When the screw of a rod actuator turns, its piston must not turn with it, and the piston's bare metal must not rub on the bore. This piece does both jobs at the piston's rear. From the piston's 30.4 mm shoulder, a 28 mm spigot runs 12 mm rearward, with flats left and right, 26.4 mm apart, and a groove of 27.2 mm diameter from 8.4 to 10.4 mm. The aluminium bore is 32 mm, with grooves 6 mm wide reaching 17.2 mm radius above and below; it is left as extruded, true within 0.3 mm. The torque is up to 0.35 N m and the speed 250 mm/s. At the end of travel the spigot's end face meets a damper, which this piece must not touch. Yearly need: 4,000.

Sliding on anodised aluminium suggests acetal, moulded as one ring. Its outside is 31.6 mm and its keys are 5.6 mm wide, 0.4 mm under bore and grooves, because the extrusion may be 0.3 mm off. Even at the drafted rear end, with its play on the spigot used up, the ring stands 0.45 mm proud of the piston.

Flats inside the ring pass the torque to the piston. Each key carries about 11 N, under 2 MPa on its flank. A bead of 27.3 mm at the rear snaps into the spigot's groove.

The bore narrows all the way to that bead and the outside tapers the same way, so a plain core and cavity release it with no undercut. At 10.3 mm long the ring ends 1.7 mm short of the spigot's face. The gate mark on its rear face therefore touches neither damper nor bore.

The part in CadQuery (millimetres):

```python
"""Rotation stopper. Slides in the body's bore, with a key in each groove; flats key it to the piston, and a bead holds it on."""

import cadquery as cq

TUBE_D = 43.5
BORE_D = 32
KEYWAY_W = 6
PISTON_STEP = (28, 12)
PISTON_FLATS = 26.4
PROFILE_PLAY = 0.4  # the bore and its grooves stay as extruded, within 0.3
KEY_RING_D, KEY_W = BORE_D - PROFILE_PLAY, KEYWAY_W - PROFILE_PLAY
KEY_RING_L, KEY_R, BEAD = 10.3, 16.9, (27.3, 1.5)


def half_section(outside):
    """Half of a round piece in the XZ plane, from its axis to a contour."""
    points = [(0, outside[0][1])] + [(d / 2, z) for d, z in outside] + [(0, outside[-1][1])]
    return cq.Workplane("XZ").polyline(points).close()


seat = PISTON_STEP[0] + 0.25
outline = (
    cq.Sketch()
    .circle(KEY_R)
    .rect(KEY_W, TUBE_D, mode="i")
    .circle(KEY_RING_D / 2)
    .clean()
    .reset()
    .vertices()
    .filter(lambda v: KEY_W / 4 < abs(v.X) < KEY_W)
    .fillet(0.3)
    .reset()
)
ring = cq.Workplane("XY").placeSketch(outline).extrude(KEY_RING_L, taper=0.7)

flats = cq.Workplane("XY").rect(PISTON_FLATS + 0.25, TUBE_D).extrude(KEY_RING_L, taper=0.6)
opening = (
    half_section([(seat, 0), (seat - 0.2, KEY_RING_L - BEAD[1]), (BEAD[0], KEY_RING_L - 0.5), (BEAD[0], KEY_RING_L)])
    .revolve(360, (0, 0, 0), (0, 1, 0))
    .intersect(flats)
)

result = ring.cut(opening)
```
